The right side of a robot's wrist is an oil-filled gear case. This cover closes it and holds the outer bearings of two gear shafts. It rides at the end of the arm, so its mass counts. 1,500 a year.

Datum: tilt axis and joint face.

- Case edge: radius 158 mm about the axis and 80 mm about a point 345 mm behind it, joined by tangents.
- In the case: sixteen M8 holes, evenly spaced 11 mm inside the edge, a pair astride the long axis at each end; two 10 mm dowels, 10 mm proud, 197.6 mm behind and 105 mm above and below.
- Bearings, 52 × 15 mm: 156 and 263.5 mm behind the axis, their outer ends 29 mm beyond the joint, needing 0.3 mm of end play.
- Gears to clear: on the shaft at 156 mm a wheel, 178.5 mm across, reaches 12 mm beyond the joint; on the other a pinion, 46.5 mm across, reaches 13 mm.
- Peak bearing loads: about 16 and 7 kN, in opposite directions.
- A hose bracket needs two M8 threads, 36 and 72 mm behind, 84 mm above.
- Oil is filled and drained through G1/2 plugs.
- Room outside: 50 mm.

Mass at the arm's end favours aluminium, and the dished shape with bosses favours casting: A356 in sand, milled on both sides. The back stands 37 mm out and is 7 mm thick, with sloping sides down to a rim.

Tooth forces push the cover sideways, so it seats metal on metal. Sixteen M8 at about 15 kN each hold 16 × 15 × 0.15 = 36 kN by friction, well above the bearings' loads. But a bare 13 mm head over its 9 mm hole presses the aluminium with 15,000 / 69 = 217 MPa, and sand-cast A356 yields at about 165 MPa even when hardened: the heads would sink in and the screws slacken. So each screw has a hardened washer, 16 mm across and 1.6 mm thick, which brings this down to 109 MPa and fits the 22 mm counterbore. An M8 × 25 screw still reaches 14 mm into the case. The casting is hardened too, to T6, before it is milled: as cast it yields at about 85 MPa, too little even under washers. A gasket in the joint would creep and lose that grip. The seal is a 2 mm O-ring instead, in a groove 1.5 mm deep that runs inside the screws, so oil never reaches their holes.

The dowels place the bearing seats: one enters a round hole, the other a slot. A slot 12 mm long would leave only 0.7 mm of metal beside the O-ring groove, which can break out in milling. The slot is therefore 10.6 mm long: that leaves 1.4 mm, and still gives the dowel 0.3 mm at each end. The seats are 52.02 mm across, so the cover slides over both bearings by hand. They stand in 86 mm bosses, and a recess in each floor lets only the outer ring touch.

The two plugs lie on the long axis, toward its ends. The bracket has its own raised pad, with threads 18 mm deep.

CAD program (build123d, mm):

```python
"""Gear cover 5.

The tilt axis is the y axis; x runs forward from it and z up.
The joint face lies at y = -195, and the cover stands out from it toward -y.
"""

import functools
import math
from bisect import bisect
from collections import namedtuple
from itertools import accumulate
from build123d import *

SUB = Mode.SUBTRACT


def polar(r, angle, centre=(0, 0)):
    return centre[0] + r * math.cos(math.radians(angle)), centre[1] + r * math.sin(math.radians(angle))


def disc(d, centre=(0, 0)):
    return [(*centre, d / 2)]


def oblong(u0, u1, v0, v1, r):
    return [(u0 + r, v0 + r, r), (u1 - r, v0 + r, r), (u1 - r, v1 - r, r), (u0 + r, v1 - r, r)]


def grown(outline, by):
    return [(u, v, r + by) for u, v, r in outline]


def point(way, level, spot=(0, 0)):
    u, v = spot
    return Vector({"X": (level, u, v), "Y": (u, level, v), "Z": (u, v, level)}[way[-1]])


def normal(way):
    return point(way, -1 if way[0] == "-" else 1)


def at(way, level, spot=(0, 0), turn=0):
    """A place on a face, with z pointing out of it."""
    return Location(Plane(point(way, level, spot), x_dir=point(way, 0, (1, 0)), z_dir=normal(way))) * Rot(0, 0, turn)


def arcs(outline):
    """Start, middle and end of the arc at each corner of an outline."""
    leave = [math.degrees(math.atan2(b[1] - a[1], b[0] - a[0]) - math.acos((a[2] - b[2]) / math.dist(a[:2], b[:2])))
             for a, b in zip(outline, outline[1:] + outline[:1])]
    out = []
    for (u, v, r), first, last in zip(outline, leave[-1:] + leave, leave):
        sweep = (last - first) % 360 if r > 0 else -((first - last) % 360)
        out.append([polar(r, first + sweep * f, (u, v)) for f in (0, 0.5, 1)])
    return out


def edges_of(way, level, outline):
    if len(outline) == 1:
        return [Edge.make_circle(outline[0][2], Plane(at(way[-1], level, outline[0][:2])))]
    bends = [[point(way, level, spot) for spot in arc] for arc in arcs(outline)]
    return [e for a, b in zip(bends, bends[1:] + bends[:1]) for e in (Edge.make_three_point_arc(*a), Edge.make_line(a[2], b[0]))]


def rim_spots(outline, inset, count):
    """Screws evenly spaced round a rim, symmetric about its first corner."""
    edges = edges_of("Z", 0, grown(outline, -inset))
    run = [0, *accumulate(e.length for e in edges)]
    steps = [(run[1] / 2 + run[-1] * (k + 0.5) / count) % run[-1] for k in range(count)]
    spots = [edges[i] @ ((s - run[i]) / edges[i].length) for s in steps for i in [bisect(run, s) - 1]]
    return [(round(p.X, 1), round(p.Y, 1)) for p in spots]


Cut = namedtuple("Cut", "kind way level spots d depth")
Gear = namedtuple("Gear", "module teeth shift backlash start end")
STOCK = 4
DRAFT = 2
LEAD_IN = 0.8
PLAY = 0.04
GROOVES = {2: (3, 2.7), 3: (5, 4)}  # O-ring cord: what its groove takes off the diameter, and its width
DOWEL = (8, 20)
COVER_DOWEL = (10, 24)
COVER_DOWEL_SUNK = 14
COVER_DOWEL_ROOM = (COVER_DOWEL[0], COVER_DOWEL[1] - COVER_DOWEL_SUNK + 0.5)
SLOT_ROOM, SLOT_DEPTH = 0.28, 9  # a clocking slot: room at each end of its dowel (0.3 with half of PLAY; more would thin the metal beside the O-ring's groove), and depth
G_EIGHTH, G_QUARTER, G_HALF, G_ONE = 9.73, 13.16, 20.96, 33.25  # ISO 228 pipe threads
PITCH = {3: 0.5, 4: 0.7, 5: 0.8, 6: 1, 8: 1.25, 10: 1.5, 12: 1.75, 16: 2, 20: 1.5, 36: 2, 60: 2, G_EIGHTH: 0.907, G_QUARTER: 1.337, G_HALF: 1.814, G_ONE: 2.309}
CLEAR = {3: 3.4, 4: 4.5, 5: 5.5, 6: 6.6, 8: 9, 10: 11, 12: 13.5, 16: 17.5}


def tap_drill(d):
    return round(d - PITCH[d] + 0.001, 1)


GEAR_BEARING = (25, 52, 15)


def clocking_slot(way, level, spot, centre=(0, 0), d=DOWEL[0], depth=SLOT_DEPTH):
    """A spigot or a first dowel centres a joint. The slot for the dowel that clocks it points at that centre"""
    angle = math.degrees(math.atan2(spot[1] - centre[1], spot[0] - centre[0]))
    ends = [(*polar(out, angle, spot), (d + PLAY) / 2) for out in (-SLOT_ROOM, SLOT_ROOM)]
    return Cut("pocket", way, level + (depth if way[0] == "-" else -depth), ends, 0, depth)


def hole_and_slot(way, level, spots, d=DOWEL[0], depth=SLOT_DEPTH):
    """What takes the free ends of a pair of dowels."""
    return {"dowel hole": Cut("ream", way, level, spots[:1], d, depth), "dowel slot": clocking_slot(way, level, spots[1], spots[0], d, depth)}


def seated(name, way, level, spots, d, thread, depth, rise=12):
    """A tapped hole in a spot face."""
    return {f"{name} seat": Cut("spot", way, level, spots, d, rise), name: Cut("tap", way, level, spots, thread, depth)}


def reliefs(way, floor, spots):
    """A recess in the floor of each gear bearing's seat, so that only the outer ring bears on it."""
    return {f"bearing relief {k + 1}": Cut("pocket", way, floor + (1 if way[0] == "-" else -1), disc(43, spot), 0, 1) for k, spot in enumerate(spots)}


def sunk(name, way, level, spots, d, screw, depth, rise=12):
    """A screw's hole under a spot face or counterbore."""
    return {f"{name} seat": Cut("spot", way, level, spots, d, rise), name: Cut("drill", way, level, spots, CLEAR[screw], depth)}


END_PLAY = 0.3
MOTOR_PINION, LAY_WHEEL = Gear(1.25, 17, 0.3, 0.05, 0, 19), Gear(1.25, 103, -0.3, 0.05, 0, 16)
LAY_PINION, CLUSTER_WHEEL = Gear(2.5, 16, 0.3, 0.05, 60, 83), Gear(2.5, 70, -0.3, 0.05, 0, 20)
CLUSTER_PINION, WHEEL_4, WHEEL_5 = Gear(4, 15, 0.3, 0.04, 19, 62), Gear(4, 71, -0.3, 0.04, 25, 65), Gear(4, 63, -0.3, 0.04, 56, 96)
SHAFT_START = 10
SHAFT_LENGTH = 99
STAGES = {k: [(wheel, CLUSTER_PINION), (CLUSTER_WHEEL, LAY_PINION), (LAY_WHEEL, MOTOR_PINION)] for k, wheel in ((4, WHEEL_4), (5, WHEEL_5))}
STAGE_ANGLES = {4: (-6, 26, -90), 5: (180, 180, 180)}
COVER_SEAT = GEAR_BEARING[1] + 0.02


def centres(a, b):
    return a.module * (a.teeth + b.teeth) / 2


def train(k, axis=(0, 0)):
    """Where the cluster shaft, the lay shaft and the motor of an axis stand."""
    return [axis := polar(centres(*stage), angle, axis) for stage, angle in zip(STAGES[k], STAGE_ANGLES[k])]


CASE_RIM = 22
CORD = 2
CORD_INSET = 19
CORD_GROOVE = (GROOVES[CORD][1], GROOVES[CORD][0] / 2)
MOTOR_5_SEAT = -115
CASE_5_FACE = -195
COVER_5_BACK = -232
*SHAFTS_5, MOTOR_5 = train(5)
CASE_5 = [(0, 0, 158), (-345, 0, 80)]
CASE_5_SPOTS, CASE_5_DOWELS = rim_spots(CASE_5, CASE_RIM / 2, 16), rim_spots(CASE_5, CASE_RIM / 2, 8)[2::3]
CLUSTER_5_END = MOTOR_5_SEAT - SHAFT_START - SHAFT_LENGTH
WRIST_HOSE_SPOTS, WRIST_HOSE_FACE = [(-72, 84), (-36, 84)], COVER_5_BACK - 3
COVER_5_CUTS = {
    "joint face": Cut("face", "+Y", CASE_5_FACE, grown(CASE_5, 4), 0, STOCK),
    "gear bearing seats": Cut("bore", "+Y", CLUSTER_5_END + 13, SHAFTS_5, COVER_SEAT, 13 + END_PLAY),
    **reliefs("+Y", CLUSTER_5_END - END_PLAY, SHAFTS_5),
    "O-ring groove": Cut("cord", "+Y", CASE_5_FACE, grown(CASE_5, -CORD_INSET), *CORD_GROOVE),
    **hole_and_slot("+Y", CASE_5_FACE, CASE_5_DOWELS, *COVER_DOWEL_ROOM),
    "hose bracket pad": Cut("pocket", "-Y", WRIST_HOSE_FACE, oblong(-92, -16, 62, 106, 12), 0, STOCK),
    "hose bracket screws": Cut("tap", "-Y", WRIST_HOSE_FACE, WRIST_HOSE_SPOTS, 8, 18),
    **sunk("screws", "-Y", CASE_5_FACE - 9, CASE_5_SPOTS, 22, 8, 14, 30),  # each head sits on a hardened washer, 16 across
    **seated("oil plugs", "-Y", COVER_5_BACK + 1, [(70, 0), (MOTOR_5[0] - 16, 0)], 32, G_HALF, 20, 3),
}


def sketch(way, level, outline):
    return Face(Wire(edges_of(way, level, outline)))


def polygon(points, radii=None):
    face = Face(Wire.make_polygon(points))
    for spot, r in zip(points, radii or []):
        if r:
            face = face.fillet_2d(r, [face.vertices().sort_by_distance(spot)[0]])
    return face


def pad(axis, start, end, outline, draft=0, mode=Mode.ADD):
    """An outline extruded along an axis; with draft it narrows toward its end."""
    if draft:
        narrow = grown(outline, -abs(end - start) * math.tan(math.radians(draft)))
        loft([sketch(axis, start, outline), sketch(axis, end, narrow)], ruled=True, mode=mode)
    else:
        extrude(sketch(axis, start, outline), end - start, dir=normal(axis), mode=mode)


def blend(axis, sections, ruled=False, mode=Mode.ADD):
    loft([sketch(axis, level, outline) for level, outline in sections], ruled=ruled, mode=mode)


def cutters(cut):
    """What a cut takes away."""
    if cut.kind in ("face", "pocket"):
        return [Solid.extrude(sketch(cut.way, cut.level, cut.spots), normal(cut.way) * (cut.depth + 1))]
    if cut.kind == "cord":
        outer, inner = (sketch(cut.way, cut.level, grown(cut.spots, side * cut.d / 2)) for side in (1, -1))
        return [Solid.extrude((outer - inner).face(), -normal(cut.way) * cut.depth)]
    if cut.kind == "ring":
        return [at(cut.way, cut.level) * (Solid.make_cylinder(outer, cut.depth + 1) - Solid.make_cylinder(inner, cut.depth + 1)) for inner, outer in cut.spots]
    r, deep = cut.d / 2, cut.depth
    if cut.kind == "stub":
        profile = [(r, 0), (r + 20.3, 0), (r + 20.3, deep), (r - LEAD_IN, deep), (r, deep - LEAD_IN)]
    elif cut.kind == "tap":
        core, drilled = tap_drill(cut.d) / 2, deep + 2 * PITCH[cut.d]
        profile = [(0, 0), (r, 0), (r, -deep), (core, -deep), (core, -drilled), (0, -drilled)]
    elif cut.kind == "bore":
        profile = [(0, 0), (r + LEAD_IN, 0), (r, -LEAD_IN), (r, -deep), (0, -deep)]
    elif cut.kind == "back":
        profile = [(0, -1), (r + LEAD_IN + 1, -1), (r - 1, LEAD_IN + 1), (0, LEAD_IN + 1)]
    else:
        end = deep if cut.kind == "spot" else -deep
        profile = [(0, 0), (r, 0), (r, end), (0, end)]
    cutter = Solid.revolve(polygon([(x, 0, z) for x, z in profile]), 360, Axis.Z)
    return [at(cut.way, cut.level, spot) * cutter for spot in cut.spots]


def machine(cuts, place=Location()):
    """Faces first, then seats and bores, then holes."""
    for kinds in (("face", "pocket", "ring"), ("spot", "stub", "bore"), ("back", "groove", "cord", "ream", "tap"), ("drill",)):
        if tools := [place * tool for cut in cuts.values() if cut.kind in kinds for tool in cutters(cut)]:
            add(tools, mode=SUB)


def dished_cover(axis, outline, face, back, lip, slope, rim, wall):
    """A cover with a straight lip and sloping sides, open toward its joint face."""
    out = math.copysign(1, back - face)
    blend(axis, [(face - out * STOCK, outline), (face + out * lip, grown(outline, -0.7)), (back - out * 5, grown(outline, 5 - slope)), (back, grown(outline, -slope - 2))], ruled=True)
    blend(axis, [(face - out * 2 * STOCK, grown(outline, -rim)), (back - out * wall, grown(outline, -max(rim + 4, slope + wall)))], ruled=True, mode=SUB)


@functools.cache
def gear_cover_5_casting():
    with BuildPart() as cover:
        dished_cover("Y", CASE_5, CASE_5_FACE, COVER_5_BACK, 7, 24, CASE_RIM + 4, 7)
        for spot in COVER_5_CUTS["gear bearing seats"].spots:
            pad("Y", COVER_5_BACK + 4, CLUSTER_5_END + 13, disc(86, spot), DRAFT)
        for (x, z), rim in zip(COVER_5_CUTS["oil plugs"].spots, (116, -383)):
            pad("Y", COVER_5_BACK + 4, COVER_5_BACK + 16, [(x, z, 19), (rim, z, 20)], DRAFT)
        for end in (WRIST_HOSE_FACE - STOCK, COVER_5_BACK + 24):
            pad("Y", COVER_5_BACK + 4, end, [(*spot, 16) for spot in WRIST_HOSE_SPOTS], DRAFT)
    return cover.part


casting = gear_cover_5_casting()
cuts = COVER_5_CUTS

with BuildPart() as piece:
    add(casting)
    machine(cuts)

result = piece.part
```
